A rubber outlet is pushed over a rigid tube in a pool cleaner's drive, and must not creep off while it beats several times a second. Design what holds it there.

Heights start at the lower edge of a groove in the rubber. The groove is 5 mm wide and 31.2 mm across. Below it is a 33.6 mm shoulder; above it a lip of 31.6 mm, 1 mm high, from which the rubber narrows to 29.8 mm at height 10. The tube inside starts at -6 mm and is 26.6 mm across, with a 28 mm bead at -3.5 to -2 mm that sits in a recess of the rubber, and a 29.8 mm collar at 10 to 12 mm, and runs on to 214 mm. The only way on is over that far end.

A housing of 44 mm bore surrounds it, and narrows from height 4.2 to 40.7 mm at height 7. Water surges past, so keep at least 1.5 mm free all round. Owners fit and remove it with wet fingers. It stays in chlorinated water, and we need 30,000 a year.

The part has to keep a steady squeeze, so I want a stiff, slippery plastic: acetal, injection moulded in a simple two-plate mould. It must be a copolymer grade stabilised against chlorine, which attacks the homopolymer sooner.

Its narrowest bore is 30.6 mm. That passes the 29.8 mm collar on the way in, then squeezes the rubber by 0.3 mm on the radius. The rubber there is 2.3 mm thick, so it is compressed by about 13 per cent against the tube. The ring sits just above the tube's bead: to slide off with the rubber, it would have to squeeze those 2.3 mm to 1.3 mm.

From the narrowest point the bore opens to 31.8 mm at the lower end. This long lead slides over the rubber's lip without cutting it. The ring is 5 mm high and fills the groove, so the lip closes behind it.

At the upper end a flange, 39 mm across and 1.8 mm thick, gives two thumbs something to push on. It leaves about 1.8 mm to the narrowing housing for the water. The mould parts under this flange, and the walls taper away from it.

The model, in build123d:

```python
"""Retaining ring."""

import math
from build123d import *

outlet_r = 15.6
outlet_squeeze = 0.3
band_z = (130, 135)
thumb_r, thumb_t = 19.5, 1.8  # the retaining ring's flange


def inset_points(points, inset):
    """The corners of a closed line, moved inward."""
    ring = [Vector(*p) for p in points]
    turn = math.copysign(1, sum(a.cross(b).Z for a, b in zip(ring, ring[1:] + ring[:1])))
    moved = []
    for before, here, after in zip(ring[-1:] + ring, ring, ring[1:] + ring[:1]):
        m, n = (Vector(0, 0, turn).cross(way.normalized()) for way in (here - before, after - here))
        moved.append(here + (m + n) * (inset / (1 + m.dot(n))))
    return moved


def outline(*runs, inset=0, on=Plane.XZ):
    """A face bounded by corners (tuples) and smooth runs (lists); one run alone closes on itself."""
    runs = [run if isinstance(run, list) else [run] for run in runs]
    points = list(dict.fromkeys(p for run in runs for p in run))
    place = dict(zip(points, inset_points(points, inset)))
    edges = [Edge.make_spline([place[p] for p in run], periodic=len(runs) == 1) for run in runs if len(run) > 1]
    if len(runs) > 1:
        edges += [Edge.make_line(place[a[-1]], place[b[0]]) for a, b in zip(runs, runs[1:] + runs[:1]) if a[-1] != b[0]]
    return on * Face(Wire(edges))


height, bore_r = band_z[1] - band_z[0], outlet_r - outlet_squeeze
with BuildPart() as ring:
    # A long lead-in at the lower end, a flange for the thumbs at the upper
    revolve(outline((outlet_r + 0.3, 0), (outlet_r + 1.5, 0), (outlet_r + 1.6, height - thumb_t), (thumb_r, height - thumb_t), (thumb_r - 0.1, height), (outlet_r, height), (bore_r, height - thumb_t)), Axis.Z)

result = ring.part
```
